A tool carousel and its drive hang from this level plate, which stands out from an upright carriage plate.

Datum: the carousel's axis at the top face; x along the slide, y toward the carriage plate.
- Bearing housing, from above: pilot 79.96 diameter, flange 114, four M6 screws on a 102 circle, on the x and y axes, reaching 12 mm below the top.
- Carriage plate: front face at y = 58, spanning x = -61 to 109. M6 screws come through it; choose their places.
- Gusset: 12 thick, centred on x = 77, from y = 60 forward to -20, its foot 2 mm below the top face. Its M6 threads are at y = 35 and 5.
- A sensor may be fixed with an M6 screw at x = 93, y = 0.

A spindle head needs everything left of x = -78. Loads: 510 N down on the axis, 20 N m of tilt, 130 N m of torque. Yearly need: 300.

The spindle head limits how far this plate may reach, so it stops just past the housing's flange: 4 mm to the left and 2 mm in front. That gives 170 x 117 mm.

At 15 mm thick it takes the housing screws' 12 mm in through threads, and leaves 4.5 mm above and below the M6 threads in its back edge. It is milled from 6061 plate and anodised. An 80 H7 bore centres the housing.

The five edge threads are at x = -48, -24, 24, 60 and 96. None is on the axis, because a drill 20 mm deep from y = 58 would end at 38 and break into the bore.

The gusset stands in a groove 12.2 wide and 2 deep, with ends run out for the cutter's radius. Its two screws come from below, sunk 7 mm. A plain 6.6 mm hole serves the sensor. The front left corner is chamfered 8 mm.

The part in build123d (millimetres):

```python
"""Shelf. The origin is on the carousel's axis at the underside, so the brief's datum, the top face, is at z = 15."""

from math import cos, radians, sin
from build123d import *

DOWN = (Align.CENTER, Align.CENTER, Align.MAX)
M6, CLEAR, CBORE, CBORE_DEEP = 6, 6.6, 11, 7
TAP_DEEP, TAP_DRILL, TAP_DRILL_DEEP = 16, 5, 20
FLANGE_CIRCLE = 102
HOUSING_D = 80
SHELF_T = 15
SHELF_FRONT = 59
SHELF_CORNER = 8
SENSOR_HOLE_X = 93
CARRIAGE_X = 24
CARRIAGE_Y = 58
CARRIAGE_W = 170
SHELF_SCREW_XS = (-48, -24, 24, 60, 96)  # clear of the housing's bore
GUSSET_X = 77
GUSSET_T = 12
GUSSET_W = 80
GUSSET_LET, GUSSET_PLAY, GROOVE_R = 2, 0.2, 3.5  # the gusset is let into shelf and plate
GUSSET_FOOT_SCREWS = (25, 55)


def ring(circle, count, start=0):
    angles = [radians(start + 360 * k / count) for k in range(count)]
    return [(circle / 2 * cos(a), circle / 2 * sin(a)) for a in angles]


def at(points, z, flip=False):
    """Places on the plane z, looking up, or down if flipped."""
    return [Pos(x, y, z) * Rot(180 * flip, 0, 0) for x, y in points]


FLANGE_HOLES = ring(FLANGE_CIRCLE, 4)
SHELF_EDGE_HOLES = [(x, CARRIAGE_Y, SHELF_T / 2) for x in SHELF_SCREW_XS]
SHELF_GUSSET_HOLES = [(GUSSET_X, CARRIAGE_Y + GUSSET_LET - d) for d in GUSSET_FOOT_SCREWS]


def tapped_hole():
    """What a blind M6 hole takes away, from z = 0 downward."""
    with BuildPart() as hole:
        Cylinder(M6 / 2, TAP_DEEP, align=DOWN)
        Cylinder(TAP_DRILL / 2, TAP_DRILL_DEEP, align=DOWN)
    return hole.part


def shelf_outline():
    with BuildSketch() as outline:
        with Locations((CARRIAGE_X, (CARRIAGE_Y - SHELF_FRONT) / 2)):
            Rectangle(CARRIAGE_W, CARRIAGE_Y + SHELF_FRONT)
        chamfer(outline.vertices().group_by(Axis.X)[0].sort_by(Axis.Y)[0], SHELF_CORNER)
    return outline.sketch


def shelf_groove():
    with BuildSketch() as groove:
        with Locations((GUSSET_X, CARRIAGE_Y + GUSSET_LET - GUSSET_W / 2)):
            RectangleRounded(GUSSET_T + GUSSET_PLAY, GUSSET_W + 2 * GROOVE_R, GROOVE_R)
    return groove.sketch


with BuildPart() as shelf:
    extrude(shelf_outline(), amount=SHELF_T)
    extrude(Pos(0, 0, SHELF_T) * shelf_groove(), amount=-GUSSET_LET, mode=Mode.SUBTRACT)
    Hole(HOUSING_D / 2)
    with Locations(FLANGE_HOLES):
        Hole(M6 / 2)
    with Locations((SENSOR_HOLE_X, 0)):
        Hole(CLEAR / 2)
    with Locations(at(SHELF_GUSSET_HOLES, 0, True)):
        CounterBoreHole(CLEAR / 2, CBORE / 2, CBORE_DEEP)
    with Locations(SHELF_EDGE_HOLES):
        add(tapped_hole(), rotation=(-90, 0, 0), mode=Mode.SUBTRACT)

result = shelf.part
```
